- Carries everything on a palm-sized toy quadcopter and guards its blade tips; 200,000 a year.
- Datum: aircraft centre at table level, y forward, mm.
- Motors: upright cans 7 × 16, axes x, y = ±23, underside z 0.8. Leads leave the foot for plugs at (±12.6, ±3.4) under the board. Propellers 30.5 across, from z 17.8.
- Cell: 33 × 17 × 7, underside z 6.5, front y 17.6; allow 1 for swelling; slides out rearward by hand, often.
- Board: underside z 18.8, 0.8 thick, on grommets (bore 2.4, flanges 0.8) at (±17.2, 0), (0, 18), (0, −21.3); 1.2 × 4 tapping screws.
- Cover: feet at x ±9.3, y ±7 to ±8.6, z 17.5; 2.2 holes facing x at y 0, z 17.45, inner faces x ±19.85; skirt z 23.3, sides at radius 18.6 round the motor axes.
- Loads: 3.6 N on each right-hand foot; wall bumps.
- Plan limit 95 × 95.

The cell is changed often and walls are hit often, so the frame is moulded in PP, which bends and recovers. Everything is shaped for a two-plate mould without slides.

- **Ducts:** the throat is 32 mm across at its lower edge and opens slightly upward, which leaves 0.85 mm round the tips at blade height. Walls are 0.7 mm. Three struts carry each duct from its motor socket.
- **Sockets:** a strap under the can is also the foot. Two catches snap 0.3 mm over the can's top, and windows below them let the mould form them. A slot and an open clip guide the leads.
- **Cage:** two hoops leave 0.3 mm on each side of the cell, and a rear bar 1 mm above it. The spine below runs on as a latch with a 1.6 mm hook.
- **Rails:** 5.6 mm deep along the cage, under the cover's feet. 3.6 N × 6.6 mm gives about 6 MPa.
- **Posts:** 2.4 mm, with 1 mm pilot holes. Two ramped 1.5 mm pegs hold the cover.

The model, in build123d:

```python
"""Frame."""

import functools
from math import radians, sqrt, tan
from build123d import *

ARM = 23  # each axis from the middle, in X and in Y
CORNERS = {"front left": (-1, 1), "front right": (1, 1), "rear right": (1, -1), "rear left": (-1, -1)}
AXES = [(sx * ARM, sy * ARM) for sx, sy in CORNERS.values()]
WALL = 0.8
DUCT_WALL = 0.7  # the least that fills in PP
DRAFT = 1
SLIM_DRAFT = 0.6  # on slim walls, and in the motor sockets
SHUT_OFF = 3  # draft where steel closes on steel
DECK_Z = 14.5  # underside of ducts, struts and bars
RIM_Z = 22.5
RIM_R = 18.5
RIM_LAND = 0.6
RIM_FLAT = 0.5
RIM_EDGE_R = 0.2
THROAT_R = 16
DUCT_DRAFT = 1.5
INLET_H = 3
INLET_BLEND = 2.5
LIP_Z = RIM_Z - RIM_LAND
STRUT_W = 2
STRUT_H = 0.9
HAUNCH_L, HAUNCH_H = 7, 2.1  # the outer struts deepen toward the duct's wall
WEB_T, WEB_H = 0.8, 3.5  # under each strut, deepest at the socket
STRUT_ANGLES = (0, 120)  # outer struts of the front right duct
LEAD_STRUT_ANGLE = 240
LEAD_STRUT_W = 2.2
LEAD_STRUT_H = 1.3
ROOT_L, ROOT_H = 0.4, 2.7  # that strut's raised root on the duct's wall
EYE_END, EYE_SIDE, EYE_BAR = 8.7, 2.45, 1.1
EYE_WINDOW = (-0.2, 1.65)  # across the strut; it runs on through the socket's ring, and lets the motor's leads pass
CLIP_AT, CLIP_W, CLIP_GAP, CLIP_MOUTH = 6.6, 1.4, 1.5, 0.7  # open wire clip under the eye
SOCKET_R = 4.3
SOCKET_DRAFT = 0.8
SOCKET_TOP = 17.3
SOCKET_GRIP = 6.9  # in the strap at the can's foot, and over the catches at its top, for the 7 mm can of a 716 motor
CATCH_W, CATCH_ANGLE = 2, -17  # at the window's top; from the lead strut, beside the leads' slot
NIB = 0.3  # each catch snaps this far over the can's shoulder
SOCKET_LEAD_IN = 0.3
WINDOW_Z = 10.3
STRAP_W = 4.2  # at the floor
STRAP_T = 0.8
FOOT_R = 0.8
BAR_T = 0.75
BAR_TOP = 17.5
SIDE_POST, NOSE_POST, TAIL_POST = 17.2, 18, 21.3  # unequal, so that the board fits one way round
POSTS = [(SIDE_POST, 0), (0, NOSE_POST), (-SIDE_POST, 0), (0, -TAIL_POST)]
POST_D, PILOT_D = 2.4, 1
SEAT_D, SEAT_T, SEAT_Z = 4, 0.6, 18  # each post's shoulder, under its grommet
STOP_X, STOP_W, STOP_H, STOP_L = 4.6, 2.9, 3.7, 5  # the battery's two stops under the front bar
PEG_D, PEG_Z, PEG_TIP = 1.5, 17.2, 20.9
PEG_RAMP, PEG_LAND = 1.15, 0.3
CAGE_HALF, CAGE_FLOOR = 8.8, 6.5  # 0.3 beside the cell, and 1 above it for swelling
HOOP_Y, HOOP_W, HOOP_CORNER_R = 6.3, 3.6, 1.2
SPINE_W, SPINE_T = 5, 1.1  # under the cell, from hoop to hoop and on as the latch's tongue
HOOK_H, HOOK_PLAY, HOOK_LAND, HOOK_RAMP = 1.6, 0.15, 0.4, 2.4  # the ramp ends below the floor and leads the cell in
RAIL_X = CAGE_HALF + WALL / 2 + 0.1  # over the hoops' sides
KEEL_H = 2.6  # the rails are deeper along the cage
SKID_Z, SKID_ROOT, SKID_TIP = 2.5, 3.4, 1.2  # they meet the table when a thumb presses hard on the cover
ROOF_Y = 14  # the rails' ends; at the rear a bar keeps the cell down, and is open above the latch
PIP_D = 0.6
PIP_H = 0.1
PIP_PITCH = 1.2
MOTOR_D, MOTOR_L = 7, 16
CAN_WALL = 0.35
CAP_FLANGE = 1.2
MOTOR_Z = STRAP_T
GROMMET_FLANGE = 0.8
BOARD_Z, BOARD_T = SEAT_Z + GROMMET_FLANGE, 0.8
POST_TOP = BOARD_Z + BOARD_T + GROMMET_FLANGE
SCREW_D = 1.2
SCREW_PITCH = 0.5
BATTERY_L = 33
BATTERY_FRONT = NOSE_POST - BAR_T / 2
BATTERY_BACK = BATTERY_FRONT - BATTERY_L
ON_BASE = (Align.CENTER, Align.CENTER, Align.MIN)


def lean(height, angle=DRAFT):
    return height * tan(radians(angle))


def level(z):
    return Plane.XY.offset(z)


def in_four_corners(shape):
    """A feature of the front right duct, drawn about its axis, at all four ducts."""
    right = Pos(ARM, ARM) * shape
    front = [right, right.mirror(Plane.YZ)]
    return front + [one.mirror(Plane.XZ) for one in front]


def duct_ring():
    """One duct about its axis: a straight throat under a conical inlet, whose lip is trimmed later."""
    knee_z = RIM_Z - INLET_H
    knee_r = THROAT_R + lean(knee_z - DECK_Z, DUCT_DRAFT)
    slope = (RIM_R - RIM_FLAT - knee_r) / INLET_H
    with BuildPart() as ring:
        with BuildSketch(Plane.XZ) as section:
            Polygon((THROAT_R, DECK_Z), (THROAT_R + DUCT_WALL, DECK_Z), (knee_r + DUCT_WALL, knee_z - DUCT_WALL / 3), (RIM_R + slope * RIM_LAND, RIM_Z),
                    (RIM_R - RIM_FLAT, RIM_Z), (knee_r, knee_z), align=None)
            fillet([v for v in section.vertices() if abs(v.Y - knee_z) < WALL], INLET_BLEND)
        revolve(axis=Axis.Z)
    return ring.part


def rim_cone():
    """The cone of a rim's outer land, carried down to the tops of the bars."""
    low, high = BAR_TOP - 1, RIM_Z + 2
    return Pos(0, 0, low) * Solid.make_cone(RIM_R + lean(LIP_Z - low, SHUT_OFF), RIM_R - lean(high - LIP_Z, SHUT_OFF), high - low)


def air_way():
    """A duct's inside, out to the middle of its wall."""
    mid = THROAT_R + DUCT_WALL / 2
    with BuildPart() as way:
        with BuildSketch(Plane.XZ):
            Polygon((0, DECK_Z), (mid, DECK_Z), (mid, RIM_Z - INLET_H - WALL / 4), (RIM_R - RIM_FLAT / 4, RIM_Z), (0, RIM_Z), align=None)
        revolve(axis=Axis.Z)
    return way.part


def catch_band():
    """The two catches' width, across the socket above its windows."""
    with BuildPart() as band:
        with BuildSketch(level(WINDOW_Z)):
            Rectangle(3 * SOCKET_R, CATCH_W, rotation=CATCH_ANGLE)
        extrude(amount=SOCKET_TOP - WINDOW_Z, taper=SHUT_OFF)
    return band.part


def motor_catches():
    """A rib above each window grips the can's upper end, and its nib snaps over the shoulder."""
    grip, tip, shoulder = SOCKET_GRIP / 2, MOTOR_D / 2 - NIB, MOTOR_Z + MOTOR_L + CAN_WALL / 3
    neck = shoulder - grip + tip
    with BuildPart() as catches:
        with BuildSketch(Plane.XZ):
            Polygon((grip + lean(neck - WINDOW_Z, SLIM_DRAFT), WINDOW_Z), (SOCKET_R, WINDOW_Z), (SOCKET_R, shoulder + SOCKET_R - tip), (tip, shoulder), (grip, neck), align=None)
        revolve(axis=Axis.Z)
        add(catch_band(), mode=Mode.INTERSECT)
    return catches.part


def lead_slot():
    """The leads' way down through the socket's ring, in line with the eye's window."""
    with BuildPart() as slot:
        with BuildSketch(level(DECK_Z), mode=Mode.PRIVATE) as plan:
            with Locations((0, EYE_WINDOW[0])):
                Rectangle(SOCKET_R + WALL / 2, EYE_WINDOW[1] - EYE_WINDOW[0], align=Align.MIN)
        extrude(plan.sketch, amount=SOCKET_TOP - DECK_Z)
        extrude(plan.sketch, amount=WINDOW_Z - DECK_Z, taper=SHUT_OFF)
    return slot.part


def motor_seat():
    """The room for a motor and its leads: a drafted bore that grips the can's foot, less the catches."""
    floor = SOCKET_GRIP / 2 - lean(CAP_FLANGE, SLIM_DRAFT)
    mouth = floor + lean(SOCKET_TOP - SOCKET_LEAD_IN - STRAP_T, SLIM_DRAFT)
    with BuildPart() as seat:
        with BuildSketch(Plane.XZ):
            Polygon((0, STRAP_T), (floor, STRAP_T), (mouth, SOCKET_TOP - SOCKET_LEAD_IN), (mouth + SOCKET_LEAD_IN / 2, SOCKET_TOP), (0, SOCKET_TOP), align=None)
        revolve(axis=Axis.Z)
        add(motor_catches(), mode=Mode.SUBTRACT)
        add(lead_slot())
    return seat.part


def strap_wedge(height=WINDOW_Z):
    """What two windows leave of a socket's lower part; the lead strut runs along X."""
    top = STRAP_W / 2 + lean(height, SHUT_OFF)
    with BuildPart() as wedge:
        with BuildSketch(Plane.XZ):
            Polygon((-STRAP_W / 2, 0), (STRAP_W / 2, 0), (top, height), (-top, height), align=None)
        extrude(amount=2 * SOCKET_R, both=True)
    return wedge.part


def strut_web(offset):
    """The web under a strut that runs along X."""
    with BuildPart() as web:
        with BuildSketch(level(DECK_Z)):
            with Locations((0, offset)):
                Rectangle(THROAT_R + 1, WEB_T, align=(Align.MIN, Align.CENTER))
        extrude(amount=-WEB_H, taper=SLIM_DRAFT)
        with BuildSketch(Plane.XZ):
            Polygon((0, DECK_Z - WEB_H), (SOCKET_R, DECK_Z - WEB_H), (THROAT_R + DUCT_WALL, DECK_Z), (0, DECK_Z), align=None)
        extrude(amount=STRUT_W, both=True, mode=Mode.INTERSECT)
    return web.part


def outer_strut():
    """A strut along X, with a haunch where the duct's load enters."""
    reach, top = THROAT_R + DUCT_WALL / 2, DECK_Z + STRUT_H
    with BuildPart() as strut:
        with BuildSketch(Plane.XZ):
            Polygon((0, DECK_Z), (reach, DECK_Z), (reach, DECK_Z + HAUNCH_H), (reach - HAUNCH_L, top), (0, top), align=None)
        extrude(amount=STRUT_W / 2, both=True)
    return strut.part


def clip_block():
    """The wire clip beside the lead strut's web, before its throat is cut; the strut runs along X."""
    start = EYE_WINDOW[0] + CLIP_MOUTH
    with BuildPart() as block:
        with BuildSketch(level(DECK_Z)):
            with Locations((CLIP_AT, start)):
                Rectangle(CLIP_W, EYE_SIDE - start, align=(Align.CENTER, Align.MIN))
        extrude(amount=-(CLIP_GAP + WALL), taper=SHUT_OFF)
    return block.part


def motor_mount():
    """Socket, foot strap, three struts and wire clip of the front right duct, about its axis."""
    reach = THROAT_R + DUCT_WALL / 2
    outer_struts = [angle - LEAD_STRUT_ANGLE for angle in STRUT_ANGLES]
    with BuildPart() as mount:
        # Socket, with two windows above its strap
        with BuildSketch(Plane.XZ) as section:
            Polygon((0, 0), (SOCKET_R - lean(DECK_Z, SOCKET_DRAFT), 0), (SOCKET_R, DECK_Z), (SOCKET_R - lean(SOCKET_TOP - DECK_Z, SLIM_DRAFT), SOCKET_TOP), (0, SOCKET_TOP), align=None)
            fillet(section.vertices().group_by(Axis.Y)[0].sort_by(Axis.X)[-1], FOOT_R)
        revolve(axis=Axis.Z)
        add(Pos(0, 0, WINDOW_Z / 2) * Box(3 * SOCKET_R, 3 * SOCKET_R, WINDOW_Z, mode=Mode.PRIVATE) - strap_wedge(), mode=Mode.SUBTRACT)
        # Outer struts
        add([outer_strut().rotate(Axis.Z, angle) for angle in outer_struts])
        # Lead strut with its raised root, and the eye that bridges the slot in the socket's ring
        with BuildSketch(level(DECK_Z)):
            Rectangle(reach, LEAD_STRUT_W, align=(Align.MIN, Align.CENTER))
            Rectangle(EYE_END, EYE_SIDE, align=Align.MIN)
            with Locations((0, EYE_WINDOW[0])):
                Rectangle(EYE_END - EYE_BAR, EYE_WINDOW[1] - EYE_WINDOW[0], align=Align.MIN, mode=Mode.SUBTRACT)
        extrude(amount=LEAD_STRUT_H)
        with BuildSketch(Plane.XZ):
            Polygon((THROAT_R - ROOT_L, DECK_Z + LEAD_STRUT_H), (reach, DECK_Z + LEAD_STRUT_H), (reach, DECK_Z + ROOT_H), (THROAT_R - ROOT_L / 4, DECK_Z + ROOT_H), align=None)
        extrude(amount=LEAD_STRUT_W / 2, both=True)
        # Wire clip, and the webs
        add(clip_block())
        with Locations((CLIP_AT, EYE_WINDOW[1], DECK_Z)):
            Box(1.2 * CLIP_W, LEAD_STRUT_W, CLIP_GAP, align=(Align.CENTER, Align.MAX, Align.MAX), mode=Mode.SUBTRACT)
        add([strut_web((WEB_T - LEAD_STRUT_W) / 2), *(strut_web(0).rotate(Axis.Z, angle) for angle in outer_struts)])
        add(motor_seat(), mode=Mode.SUBTRACT)
    return mount.part.rotate(Axis.Z, LEAD_STRUT_ANGLE)


def hoop_block(half_width, floor):
    """One hoop of the battery cage, filled: half_width wide at the battery's underside, from floor up to the bars' tops."""
    base = CAGE_FLOOR - WALL
    with BuildPart() as block:
        for z in (floor, BAR_TOP):
            with BuildSketch(level(z)):
                Rectangle(2 * (half_width + lean(z - CAGE_FLOOR)), HOOP_W + 2 * lean(z - base, SHUT_OFF))
        loft(ruled=True)
        fillet(block.edges().group_by(Axis.Z)[0].filter_by(Axis.Y), HOOP_CORNER_R + half_width - CAGE_HALF)
    return block.part


def spine_block():
    """The room above the spine and its latch, from the ramp's tip up to the bars' tops."""
    tip, low = BATTERY_BACK - HOOK_PLAY - HOOK_LAND - HOOK_RAMP, CAGE_FLOOR + HOOK_H - HOOK_RAMP - WALL
    with BuildPart() as block:
        with BuildSketch(level(low)):
            with Locations((0, tip)):
                Rectangle(SPINE_W, HOOP_Y + HOOP_W / 4 - tip, align=(Align.CENTER, Align.MIN))
        extrude(amount=BAR_TOP - low, taper=-SHUT_OFF)
    return block.part


def spine():
    """The strip under the cell. Its free end is the latch: a square hook behind the cell, and a ramp that a fingernail presses down."""
    hook, top, under = BATTERY_BACK - HOOK_PLAY, CAGE_FLOOR + HOOK_H, CAGE_FLOOR - SPINE_T
    crest = hook - HOOK_LAND
    with BuildPart() as strip:
        with BuildSketch(Plane.YZ):
            Polygon((HOOP_Y + HOOP_W / 4, CAGE_FLOOR - WALL), (HOOP_Y, CAGE_FLOOR), (hook, CAGE_FLOOR), (hook, top), (crest, top), (crest - top + under, under), (HOOP_Y - HOOP_W / 2, under), align=None)
        extrude(amount=SPINE_W, both=True)
        add(spine_block(), mode=Mode.INTERSECT)
    return strip.part


def bar_span(offset):
    """Length of a bar that runs from duct wall to duct wall, offset from the middle."""
    return 2 * (ARM - sqrt((THROAT_R + WALL / 4) ** 2 - (ARM - abs(offset)) ** 2))


def centre_bars():
    """Bars and rails between the ducts, as high as the gussets that their ends make under the inlets."""
    with BuildPart() as bars:
        with BuildSketch(level(DECK_Z)):
            for x, y in [*POSTS, (RAIL_X, 0), (-RAIL_X, 0), (0, -ROOF_Y)]:
                with Locations((x, y)):
                    Rectangle(bar_span(x + y) + BAR_T, BAR_T, rotation=90 * (y == 0))
        extrude(amount=RIM_Z - RIM_LAND / 2 - DECK_Z, taper=-DRAFT)
        with Locations(*AXES):
            add(air_way(), mode=Mode.SUBTRACT)
        add(spine_block(), mode=Mode.SUBTRACT)
    return bars.part


def between_ducts(width):
    """The room above the bars and outside the rims."""
    with BuildPart() as room:
        with BuildSketch(level(BAR_TOP)):
            Rectangle(width, width)
        extrude(amount=RIM_Z + 1 - BAR_TOP, taper=-SHUT_OFF)
        with Locations(*AXES):
            add(rim_cone(), mode=Mode.SUBTRACT)
    return room.part


def keel():
    """The deeper part of the right-hand rail."""
    with BuildPart() as one:
        with BuildSketch(level(DECK_Z)):
            with Locations((RAIL_X, 0)):
                Rectangle(BAR_T, 2 * ROOF_Y + 1)
        extrude(amount=-KEEL_H, taper=SLIM_DRAFT)
        with BuildSketch(Plane.YZ):
            end = HOOP_Y + HOOP_W / 2
            Polygon((-end, DECK_Z - KEEL_H), (end, DECK_Z - KEEL_H), (ROOF_Y, DECK_Z), (-ROOF_Y, DECK_Z), align=None)
        extrude(amount=ARM, mode=Mode.INTERSECT)
    return one.part


def skid():
    """The fin under a hoop's right-hand corner, in line with its side."""
    outer, top = CAGE_HALF + WALL, CAGE_FLOOR + HOOP_CORNER_R
    with BuildPart() as fin:
        with BuildSketch(level(top)):
            with Locations((outer, 0)):
                Rectangle(SKID_ROOT + 1, WEB_T, align=(Align.MAX, Align.CENTER))
        extrude(amount=SKID_Z - top, taper=SLIM_DRAFT)
        with BuildSketch(Plane.XZ) as side:
            Polygon((outer - SKID_ROOT, top), (outer - SKID_ROOT, CAGE_FLOOR - WALL / 2), (outer - SKID_TIP - WALL / 2, SKID_Z), (outer - WALL / 2, SKID_Z), (outer - WALL / 8, top), align=None)
            fillet(side.vertices().group_by(Axis.Y)[0], SKID_TIP / 3)
        extrude(amount=WALL, both=True, mode=Mode.INTERSECT)
    return fin.part


def battery_stop():
    """The right-hand stop: an apron under the front bar, backed by a gusset under the duct's wall."""
    face, foot, slim = BATTERY_FRONT, DECK_Z - STOP_H, lean(STOP_H, SLIM_DRAFT)
    with BuildPart() as stop:
        with BuildSketch(Plane.XZ):
            Polygon((THROAT_R + slim, foot), (THROAT_R + DUCT_WALL - slim, foot), (THROAT_R + DUCT_WALL, DECK_Z), (THROAT_R, DECK_Z), align=None)
        revolve(axis=Axis.Z)
        with BuildSketch(level(DECK_Z)):
            with Locations((STOP_X - ARM, face - ARM)):
                Rectangle(STOP_W, BAR_T, align=Align.MIN)
        extrude(amount=-STOP_H, taper=SLIM_DRAFT)
        with BuildSketch(Plane.YZ):
            with Locations((face - ARM, 0)):
                Polygon((slim, foot), (BAR_T, foot), (STOP_L, DECK_Z), (0, DECK_Z), align=None)
        extrude(amount=-ARM, mode=Mode.INTERSECT)
    return Pos(ARM, ARM) * stop.part


def peg():
    """The right-hand peg: a ramp over all that the tab can land on, and a square catch below."""
    with BuildPart() as one:
        with BuildSketch(Plane.YZ.offset(SIDE_POST)):
            with Locations((0, PEG_Z)):
                Circle(PEG_D / 2)
        extrude(amount=PEG_TIP - SIDE_POST)
        with BuildSketch(Plane.XZ):
            with Locations((PEG_TIP, PEG_Z - PEG_D / 2 + PEG_LAND)):
                Polygon((0, 0), (0, 2 * (PEG_D - PEG_LAND)), (-2 * PEG_RAMP, 2 * (PEG_D - PEG_LAND)), align=None)
        extrude(amount=PEG_D, both=True, mode=Mode.SUBTRACT)
    return one.part


def post():
    """A board post: it stands through its grommet, and the screw seats on its top."""
    stem, seat = POST_D / 2, SEAT_D / 2
    with BuildPart() as one:
        with BuildSketch(Plane.XZ):
            Polygon((0, DECK_Z), (stem, DECK_Z), (stem + lean(SEAT_T, SHUT_OFF), PEG_Z - PEG_D), (seat - lean(SEAT_T, SHUT_OFF), SEAT_Z - SEAT_T), (seat, SEAT_Z), (stem, SEAT_Z),
                    (stem - lean(POST_TOP - SEAT_Z, SLIM_DRAFT), POST_TOP - WALL / 3), (stem - WALL / 4, POST_TOP), (0, POST_TOP), align=None)
        revolve(axis=Axis.Z)
    return one.part


def pilot_hole():
    """The hole in which a screw forms its thread, with its lead-in."""
    pilot = PILOT_D / 2
    with BuildPart() as hole:
        with BuildSketch(Plane.XZ):
            Polygon((0, DECK_Z), (pilot - lean(POST_TOP - DECK_Z, SLIM_DRAFT), DECK_Z), (pilot, POST_TOP - SCREW_PITCH / 2), (SCREW_D / 2, POST_TOP), (0, POST_TOP), align=None)
        revolve(axis=Axis.Z)
    return hole.part


def clockwise(corner):
    return CORNERS[corner][0] != CORNERS[corner][1]


@functools.cache
def make_frame():
    with BuildPart() as frame:
        with Locations(*AXES):
            add(duct_ring())
        add(centre_bars())
        add(between_ducts(4 * ARM), mode=Mode.SUBTRACT)
        fillet(frame.edges().group_by(Axis.Z)[-1], RIM_EDGE_R)
        add(in_four_corners(motor_mount()))
        for corner, axis in zip(CORNERS, AXES):
            with Locations(axis), GridLocations(0, PIP_PITCH, 1, 1 + clockwise(corner)):
                Cone(PIP_D / 2 + PIP_H, PIP_D / 2, PIP_H, align=ON_BASE, mode=Mode.SUBTRACT)
        # Battery cage: two hoops under the rails, four skids, the spine with its latch, and two stops
        add([keel(), keel().mirror(Plane.YZ)])
        with GridLocations(0, 2 * HOOP_Y, 1, 2):
            add([skid(), skid().mirror(Plane.YZ)])
            add(hoop_block(CAGE_HALF + WALL, CAGE_FLOOR - WALL))
            add(hoop_block(CAGE_HALF, CAGE_FLOOR), mode=Mode.SUBTRACT)
        add([spine(), battery_stop(), battery_stop().mirror(Plane.YZ)])
        # Pegs for the cover's tabs
        add([peg(), peg().rotate(Axis.Z, 180)])
        # Board posts with their pilot holes
        with Locations(*POSTS):
            add(post())
            add(pilot_hole(), mode=Mode.SUBTRACT)
    return frame.part


result = make_frame()
```
